Floor of the folding platform on which a carrier's operator rides. One per machine, 400 a year.

Datum: hinge axis, platform down; distances rearward along the floor and down from the axis.
- Standing surface: 41 mm down, reaching at least 300 mm back.
- Heel plate: 6 mm thick, 331 mm wide, from 0 to 50 back, its top flush with the standing surface. The floor is welded to its rear edge.
- Side brackets: 6 mm plates with inner faces 331 mm apart, reaching to 115 back. The floor is welded between them.
- Folded, the platform stands upright, and the engine then begins 57 mm in front of the hinge axis.

Load: 1,200 N anywhere, the rear edge included. Boots are wet and muddy and must not slip off the edge.

The hard case is the full 1,200 N on the rear edge. The floor reaches 322 mm back and the brackets end at 115, so 207 mm overhang: 248 Nm. A flat 3 mm sheet of this width would see about 500 MPa and bend.

So the floor is a tray of 3 mm S235, laser cut and folded, with edges turned up to 40 mm at both sides and the rear. The side flanges bring the section modulus to about 2,830 mm³ and the stress to 88 MPa, with the load in the middle of the rear edge. Turned up, the edges also stop a boot from sliding off, and they give the brackets a face to be welded to. Folded, they stay well clear of the engine.

A rear corner is harder still, and it sets the height of the edges (`STEP_RIM`). One side flange and its half of the floor, about 1,415 mm³, then carry nearly all of the 248 Nm: about 176 MPa, where S235 yields at 235. Edges of 29 mm would do for a load in the middle, at 168 MPa, but at a corner they leave about 740 mm³ and about 335 MPa, and the floor would bend.

The front is left open to butt against the heel plate. The two rear corners are relieved, so the three flanges fold without tearing and need no corner weld.

CAD program (CadQuery, mm):

```python
"""Platform tray.

x runs rearward from the tray's front edge, 50 mm behind the hinge axis.
z runs up from the floor's underside, 44 mm below that axis.
"""

import cadquery as cq

PLATE, SHEET, BEND_R = 8, 3, 3
FRAME_IN = 155
FRAME_OUT = FRAME_IN + PLATE
STEP_Y = FRAME_OUT + 2.5
STEP_L = 322
STEP_RIM = 40
HEEL_L = 50

length = STEP_L - HEEL_L
half = STEP_Y
height = STEP_RIM
t = SHEET
r = BEND_R
relief = r + t + 1

# Floor with the two side rims
side_l = length - relief
side_room = (
    cq.Workplane("XY", origin=(0, 0, t))
    .box(side_l, 2 * (half - t), height, centered=(False, True, False))
    .edges("|X and <Z")
    .fillet(r)
)
pan = (
    cq.Workplane("XY")
    .box(side_l, 2 * half, height, centered=(False, True, False))
    .edges("|X and <Z")
    .fillet(r + t)
    .cut(side_room)
)

# End rim, clear of the side rims at the corners
end_w = 2 * (half - relief)
end_room = (
    cq.Workplane("XY", origin=(length / 2, 0, t))
    .box(length / 2 - t, end_w, height, centered=(False, True, False))
    .edges("|Y and >X and <Z")
    .fillet(r)
)
end_rim = (
    cq.Workplane("XY", origin=(length / 2, 0, 0))
    .box(length / 2, end_w, height, centered=(False, True, False))
    .edges("|Y and >X and <Z")
    .fillet(r + t)
    .cut(end_room)
)

result = pan.union(end_rim)
```
